This hollow shaft joins motor, gear and brake in a robot wrist. Zero is the rear end of the motor's stack, plus is toward the brake. In order it carries a seal from −46 to −43 and a bearing from −42 to −37 mm, both for a 15 mm shaft; the gear's 16 mm bore, −37 to −25, with a 2 × 2 × 8 mm key; a seal on 18 mm, −22 to −19; the rotor's 20 mm bore, −14.5 to 0.5; and a 15 mm bearing, 5.5 to 10.5. Above that come brake washers driven by a flat 6.7 mm from the axis, a 15 mm circlip bearing at 18.3, and an encoder hub of 14 mm bore from 21.6 to 25.6. A slower tube of 10.5 mm diameter passes through. Peak torque is 0.38 Nm at 3,030 rpm. Three per arm make 12,000 a year.

Everything has to slide on from one end or the other, so the shaft is thickest in the middle. A 22 mm collar stops the rotor, and diameters fall from there both ways. The gear stops against the 18 mm seal land, and the rear bearing against a 17.8 mm shoulder.

I bore it 11.5 mm, which leaves 0.5 mm all round the slower tube. The thinnest wall is then 0.95 mm, under the flat. Treated as a thin ring of 6.2 mm mean radius, it sees 380 / (2π × 6.2² × 0.95) = 1.7 MPa at peak torque, so strength doesn't decide the steel.

Wear and fits do. Seals run on two of the diameters and both bearings are pressed on, so C45 is turned and drilled from bar, slotted for its key, hardened and ground. One flat serves brake washers and encoder hub alike.

The part in CadQuery (millimetres):

```python
"""Small rotor shaft."""

import cadquery as cq

LEAD_IN = 0.4
SLIP = 0.02
SNUG = 0.004
PLATE, PLATE_PILOT, SHEET = 3, 1.5, 1.5
BOARD_POST = 17
BRAKE_GAP = 0.8  # from the released pin and its bush up to the star; wear of the friction rings widens it
BUSH_LENGTH = 8
BUSH_FLOOR = 1
BUSH_TOP = BUSH_LENGTH + BUSH_FLOOR - PLATE - PLATE_PILOT
WASHER = 1
LINING = 0.5
WAVE = 1
RING = 1
READ_GAP = 1.4
ENCODER_HUB = 4
HUB_STEP = 0.5
HUB_RECESS = 1

web = 2.5
ledge = -22  # the gear's seat
gear_face = -45
stack = 14
winding = 4
bearing_bore_r, bearing_split_r, bearing_width = 7.5, 9, 5
seal_width = 3
shaft_bore_r = 5.75
key_width, key_length, key_depth = 2, 8, 1.2  # DIN 6885
flat = 6.7  # from the axis; it drives both friction washers and the encoder's hub
circlip_d, circlip_groove, circlip_thick = 15, 14.3, 1  # DIN 471

front_bearing = gear_face + 2 + WAVE
cam = front_bearing + bearing_width + 1
cam_end = ledge - 3
stack_from = ledge + web + 1.5 + winding
stack_to = stack_from + stack
seat = stack_to + winding + 1.5 + PLATE_PILOT
deck = seat + PLATE
rear_bearing = deck + 0.5 - bearing_width
bush_top = deck + BUSH_TOP
star = bush_top + BRAKE_GAP
circlip_at = star + SHEET + LINING + WASHER
board = deck + BOARD_POST
motor_ring = board - READ_GAP - RING
motor_hub = motor_ring - ENCODER_HUB
journal_r = bearing_bore_r
cam_r, land_r, rotor_r = journal_r + 0.5, journal_r + 1.5, journal_r + 2.5
end_r = circlip_d / 2
key_at = (cam - 1 + cam_end) / 2

# Front journal, cam seat, seal land, collar, rotor seat, rear journal, the brake's seat, and behind a shoulder that of the encoder's hub.
front, end, collar, c = front_bearing - WAVE - seal_width + 0.5, motor_ring + RING, stack_from - 0.5, LEAD_IN
journal_fit, cam_fit, rotor_fit = journal_r + SNUG, cam_r - SLIP / 2, rotor_r - SLIP
end_fit, hub_fit = end_r - SLIP, end_r - HUB_STEP - SLIP / 2
shaft_section = [
    (shaft_bore_r, front), (journal_fit - c, front), (journal_fit, front + c), (journal_fit, cam - 1),
    (cam_fit - 0.2, cam - 1), (cam_fit, cam - 0.5), (cam_fit, cam_end),
    (land_r - c, cam_end), (land_r, cam_end + 1), (land_r, collar - 1.5),
    (rotor_r + 1, collar - 1.5), (rotor_r + 1, collar), (rotor_fit, collar),
    (rotor_fit, stack_to + 0.5), (bearing_split_r - 0.1, stack_to + 2.5), (bearing_split_r - 0.1, rear_bearing),
    (journal_fit, rear_bearing), (journal_fit, deck - 0.2), (end_fit, deck + 0.4), (end_fit, motor_hub + HUB_RECESS),
    (hub_fit, motor_hub + HUB_RECESS), (hub_fit, end - c), (hub_fit - c, end), (shaft_bore_r, end),
]

groove = (
    cq.Workplane("XY", origin=(0, 0, circlip_at - 0.1))
    .circle(end_r)
    .circle(circlip_groove / 2)
    .extrude(circlip_thick + 0.1)
)

shaft_key = (
    cq.Workplane("YZ", origin=(cam_r - key_depth, 0, key_at))
    .slot2D(key_length, key_width, 90)
    .extrude(key_width)
)

drive_flat = (
    cq.Workplane("XY", origin=(flat, 0, deck))
    .box(end_r, 2 * end_r, BOARD_POST, centered=(False, True, False))
)

shaft = (
    cq.Workplane("XZ")
    .polyline(shaft_section)
    .close()
    .revolve(360, (0, 0, 0), (0, 1, 0))
    .cut(groove)
    .cut(shaft_key)
    .cut(drive_flat)
)

result = shaft
```
